- One sheet of a servo motor's stator core; the stack is 170 mm long. Datum: the motor axis.
- Carries twelve coils, one to a tooth, each of 8 turns of four 1.7 mm wires side by side. They must be wound by machine.
- Rotor: eight poles, about 4 mWb each, 110.6 mm outside; the field turns over at 133 Hz.
- Outside: an aluminium housing bored 162 mm is shrunk on hot. It must pass on 100 N m at 100 °C.
- End insulators locate by a 2.9 mm square peg on each tooth's centre line, 75.5 mm from the axis.
- The sheets are welded together along the outside.
- 1.36 million sheets a year.

At this number a progressive die is the only sensible tool. The sheet is 0.5 mm insulated electrical steel, which keeps eddy losses low at 133 Hz; 340 make the stack.

Four wires cannot be laid by machine through a slot mouth of 3.4. So the yoke is sheared at each slot and hangs together by eleven hinges, 0.5 wide, outside 1.2 holes. The twelfth joint is cut right through. The stack opens out for winding, then closes and is welded there.

The teeth are 14 wide: 0.866 × 4 mWb over 14 × 170 mm² is 1.5 T. The yoke is 7.1 deep at the joints, about 1.7 T; beside the hinge holes it nears 2 T, over a very short path.

The outside is 162.25. Of that 0.25 interference, 0.10 is left at 100 °C, so no key is needed. The bore is 112, for a gap of 0.7. Square 3 mm holes take the pegs, and small notches outside take the weld beads.

The model, in CadQuery:

```python
"""Lamination. A chain of twelve teeth, stamped as a ring so that it closes round. The stack is opened out at its hinges, wound, closed and welded along its seam."""

import math
import cadquery as cq

BORE_D = 162
TEETH = 12
TOOTH_STEP = 360 / TEETH
SHEET_T = 0.5
STATOR_D, STATOR_BORE_D = BORE_D + 0.25, 112  # shrink fit: 0.1 is left with the frame at 100 C, and none only at 155 C
HINGE_W, HINGE_HOLE_D, SHEARED_W = 0.5, 1.2, 0.01  # the teeth hang together by thin hinges; the sheared lines between them have no real width
TOOTH_W, TIP_AT, YOKE_AT, SLOT_MOUTH, MOUTH_AT = 14, 58.5, 71.5, 3.4, 58
PEG_AT = 75.5
PEG_W = 3
WELD_GROOVE = 1.2


def turned_by(point, degrees):
    a = math.radians(degrees)
    return point[0] * math.cos(a) - point[1] * math.sin(a), point[0] * math.sin(a) + point[1] * math.cos(a)


def ring_of(point, count, start=0):
    return [turned_by(point, start + 360 * k / count) for k in range(count)]


def slot_outline():
    """Corners of the stator slot that lies on the x axis, from inside the bore."""
    half = [(STATOR_BORE_D / 2 - 1, -SLOT_MOUTH / 2), (MOUTH_AT, -SLOT_MOUTH / 2), turned_by((TIP_AT, TOOTH_W / 2), -TOOTH_STEP / 2), turned_by((YOKE_AT, TOOTH_W / 2), -TOOTH_STEP / 2)]
    return half + [(YOKE_AT / math.cos(math.radians(TOOTH_STEP / 2)), 0)] + [(x, -y) for x, y in half[::-1]]


HINGE_AT = STATOR_D / 2 - HINGE_W - HINGE_HOLE_D / 2
HINGE_HOLES = ring_of((HINGE_AT, 0), TEETH, TOOTH_STEP / 2)[1:]  # the first joint is the seam, cut right through

slot = cq.Workplane("XY").polyline(slot_outline()).close().extrude(SHEET_T).val()
slots = cq.Workplane("XY").polarArray(0, TOOTH_STEP / 2, 360, TEETH).eachpoint(lambda loc: slot.moved(loc))

sheet = (
    cq.Workplane("XY")
    .circle(STATOR_D / 2)
    .circle(STATOR_BORE_D / 2)
    .extrude(SHEET_T)
    .cut(slots)
    .polarArray(PEG_AT, 0, 360, TEETH)
    .rect(PEG_W, PEG_W)
    .cutBlind(SHEET_T)
    # the weld beads lie in these grooves
    .polarArray(STATOR_D / 2, 0, 360, TEETH)
    .polygon(4, 2 * WELD_GROOVE)
    .cutBlind(SHEET_T)
    .pushPoints(HINGE_HOLES)
    .circle(HINGE_HOLE_D / 2)
    .cutBlind(SHEET_T)
    # the yoke is sheared from each slot to its hinge
    .polarArray((YOKE_AT + HINGE_AT) / 2, TOOTH_STEP / 2, 360, TEETH)
    .rect(HINGE_AT - YOKE_AT, SHEARED_W)
    .cutBlind(SHEET_T)
    # the seam and the groove for its weld
    .polarArray((YOKE_AT + STATOR_D / 2) / 2, TOOTH_STEP / 2, 360, 1)
    .rect(STATOR_D / 2 - YOKE_AT, SHEARED_W)
    .cutBlind(SHEET_T)
    .polarArray(STATOR_D / 2, TOOTH_STEP / 2, 360, 1)
    .polygon(4, 2 * WELD_GROOVE)
    .cutBlind(SHEET_T)
)

result = sheet
```
